In keyhole surgery a steel cannula stands in the patient while a robot arm's aluminium fork grips it. This part goes between them, so that no current passes from one to the other.
- Datum: z along the cannula, from the incision upward.
- The cannula's neck is 15.98 mm across from z = 65 to 85. Above that a bowl of 26 mm begins.
- The fork and its clamp close on a 19 mm cylinder from z = 69 to 83.
- The part must stay on the cannula by itself during handling.
- At least 5 mm of surface path between steel and aluminium at both ends.
- It is steam-sterilised at 134 °C between operations.
- Quantity: 160 a year.

Steam at 134 °C rules out ABS and acetal for long service. PPSU stands it, insulates, and turns well from rod, which suits a ring wanted 160 times a year.

The diameters leave a wall of 1.5 mm between neck and fork. The bore is 15.93 mm, 0.05 under the neck, so the collar presses on and stays in the hand. It doesn't grip in the steriliser: PPSU grows by about 0.000040 per degree more than steel, which over 114 degrees and 16 mm makes 0.07 mm, so the collar is then 0.02 mm loose. The cannula must go in with its bowl down, so that the collar rests against the bowl and grips there again as it cools.

Surface path sets the length. Below, the sleeve runs on 4 mm past the fork to z = 65; with the wall's 1.5 mm that makes just over 5 mm. Above, a 2 mm flange of 29.2 mm diameter lies between bowl and fork, and a rim climbs 3 mm up the bowl's side, which makes the path there more than 6 mm. The rim's bore is 26.2 mm, so it slips over the bowl while the neck does the gripping. The flange also stops the cannula from sliding down through the fork.

CAD program (FreeCAD, mm):

```python
"""Cannula collar."""

import FreeCAD as App
import Part
from FreeCAD import Vector

CANNULA_AT, HOLDER = 69, 14


def revolved(profile):
    """The solid of a profile of (diameter, z) about Z."""
    pts = [Vector(d / 2, 0, z) for d, z in profile]
    face = Part.Face(Part.makePolygon(pts + pts[:1]))
    return face.revolve(Vector(0, 0, 0), Vector(0, 0, 1), 360)


COLLAR_D, COLLAR_RIM = 19, 2
BOWL_AT = CANNULA_AT + HOLDER + COLLAR_RIM

# The profile with a lead-in chamfer on each outside corner.
size = 0.3
CANNULA_COLLAR = [
    (15.93, CANNULA_AT - 4 + size),
    (15.93 + 2 * size, CANNULA_AT - 4),
    (COLLAR_D - 2 * size, CANNULA_AT - 4),
    (COLLAR_D, CANNULA_AT - 4 + size),
    (COLLAR_D, BOWL_AT - COLLAR_RIM),
    (29.2 - 2 * size, BOWL_AT - COLLAR_RIM),
    (29.2, BOWL_AT - COLLAR_RIM + size),
    (29.2, BOWL_AT + 3 - size),
    (29.2 - 2 * size, BOWL_AT + 3),
    (26.2 + 2 * size, BOWL_AT + 3),
    (26.2, BOWL_AT + 3 - size),
    (26.2, BOWL_AT),
    (15.93 + 2 * size, BOWL_AT),
    (15.93, BOWL_AT - size),
]

result = revolved(CANNULA_COLLAR)
Part.show(result)
```
